This is the rear side member of the 1 m end section of a floor track for a welding robot. 60 are needed a year.

Datum: x from the section's middle, z from the floor, outer face toward the rear.
- It fits between two end flanges, each 12 mm thick, whose outer faces are 1,000 mm apart.
- Underside at z = 50, top at z = 190. The width may be up to 90 mm.
- On top lies a welded seat for a guide rail, 10 mm outward of the beam's middle. Its M8 threads, every 80 mm from x = -420 to 460, are drilled and tapped through after welding.
- Outer face: cover straps with M5 screws at x = -445, 0 and 445, z = 120 and 140.
- Inner face: switch targets with M5 screws at x = -365 and -155 (z = 162), and at x = -170 and 40 (z = 177).
- Feet at x = ±225. The rail brings up to 8.1 kN, and sag must stay under 0.05 mm.
- Dry hall, painted frame.

A closed tube gives stiffness in both directions and four flat faces to weld and screw to. I saw S235 tube, 140 x 80 x 4, to 976 mm, which is 1,000 less the two flanges.

With all 8.1 kN midway between the feet it sags 8,100 x 450³/(48 x 210,000 x 4.3 million) = 0.017 mm in bending. On so short a span shear counts too: the two side walls, about 1,050 mm² together, add 8,100 x 450/(4 x 81,000 x 1,050) = 0.011 mm. That makes 0.028 mm, under the 0.05 mm allowed.

A 4 mm wall is too thin for good M5 threads, so the ten side holes are 7 mm with a countersink for blind rivet nuts. The highest pair sits 57 mm above the tube's middle. Its 9 mm countersink just stays on the flat, which ends at 62 mm where the corner radius begins.

The twelve holes in the top continue the rail seat's threads, so that drill and tap come out freely into the tube.

CAD program (build123d, mm):

```python
"""Head rear beam, about the tube's middle, which lies 120 above the floor; outer face toward +y."""

from build123d import *

HEAD, MODULE, MODULES = 1000, 3000, 3
LENGTH = HEAD + MODULES * MODULE
STARTS = [HEAD + k * MODULE for k in range(MODULES)]
MIDDLES = [x + MODULE / 2 for x in STARTS]
REAR, FRONT = 1, -1
BEAM_W, BEAM_H, BEAM_WALL = 80, 140, 4
BEAM_Y, BEAM_Z = 360, 50
FLANGE_T = 12
RAIL_Y = 370
RAIL_PITCH = 80
RAIL_END = 20
RAIL_STAGGER = 800
RAIL_JOINTS = {side: [60, *[x - side * RAIL_STAGGER / 2 for x in MIDDLES], LENGTH - 20] for side in (REAR, FRONT)}
HOOD_PITCH = 1000
STRAP_INSET = 55
STRAP_SCREWS = (120, 140)
STRAP_XS = [STRAP_INSET - HOOD_PITCH / 2, 0, HOOD_PITCH / 2 - STRAP_INSET]
LIMIT_Z = 162
HOME_Z = 177
STRIKER_SCREW_X = 105
HEAD_STRIKERS = [(240, LIMIT_Z), (435, HOME_Z)]
RIVET_NUT_D = 7
RIVET_NUT_HEAD = 9
Y = Vector(0, 1, 0)
Z = Vector(0, 0, 1)
ON_BASE = (Align.CENTER, Align.CENTER, Align.MIN)


def rail_holes(side, start, end):
    """Where the screws of a rail stand between two places along the track, counted from the first."""
    holes = [a + x for a, b in zip(RAIL_JOINTS[side], RAIL_JOINTS[side][1:]) for x in range(RAIL_END, round(b - a), RAIL_PITCH)]
    return [x - start for x in holes if start < x < end]


def boss(points, way, d, length, mode=Mode.ADD):
    """A cylinder from each point along way."""
    with Locations(*[Plane(p, z_dir=way) for p in points]):
        Cylinder(d / 2, length, align=ON_BASE, mode=mode)


def drill(points, way, d, depth):
    boss(points, way, d, depth, Mode.SUBTRACT)


def rivet_nut_seats(points, way, wall):
    """Tube walls are too thin to tap."""
    with Locations(*[Plane(p, z_dir=-way) for p in points]):
        CounterSinkHole(RIVET_NUT_D / 2, RIVET_NUT_HEAD / 2, wall, counter_sink_angle=90)


def hollow_section(plane, width, height, wall):
    """Cold-formed tube to EN 10219."""
    with BuildSketch(plane) as sketch:
        RectangleRounded(width, height, 2 * wall)
        RectangleRounded(width - 2 * wall, height - 2 * wall, wall, mode=Mode.SUBTRACT)
    return sketch.sketch


length = HEAD
rails = [x - HEAD / 2 for x in rail_holes(REAR, 0, HEAD)]
strikers = [(x - HEAD / 2, z) for x, z in HEAD_STRIKERS]

with BuildPart() as part:
    extrude(hollow_section(Plane.YZ, BEAM_W, BEAM_H, BEAM_WALL), length / 2 - FLANGE_T, both=True)
    level = BEAM_Z + BEAM_H / 2
    straps = [x + s + (HOOD_PITCH - length) / 2 for x in range(0, length, HOOD_PITCH) for s in STRAP_XS]
    drill([(x, RAIL_Y - BEAM_Y, BEAM_H / 2) for x in rails], -Z, 8, BEAM_WALL)
    rivet_nut_seats([(x, BEAM_W / 2, z - level) for x in straps for z in STRAP_SCREWS], -Y, BEAM_WALL)
    if strikers:
        rivet_nut_seats([(x + s * STRIKER_SCREW_X, -BEAM_W / 2, z - level) for x, z in strikers for s in (-1, 1)], Y, BEAM_WALL)

result = part.part
```
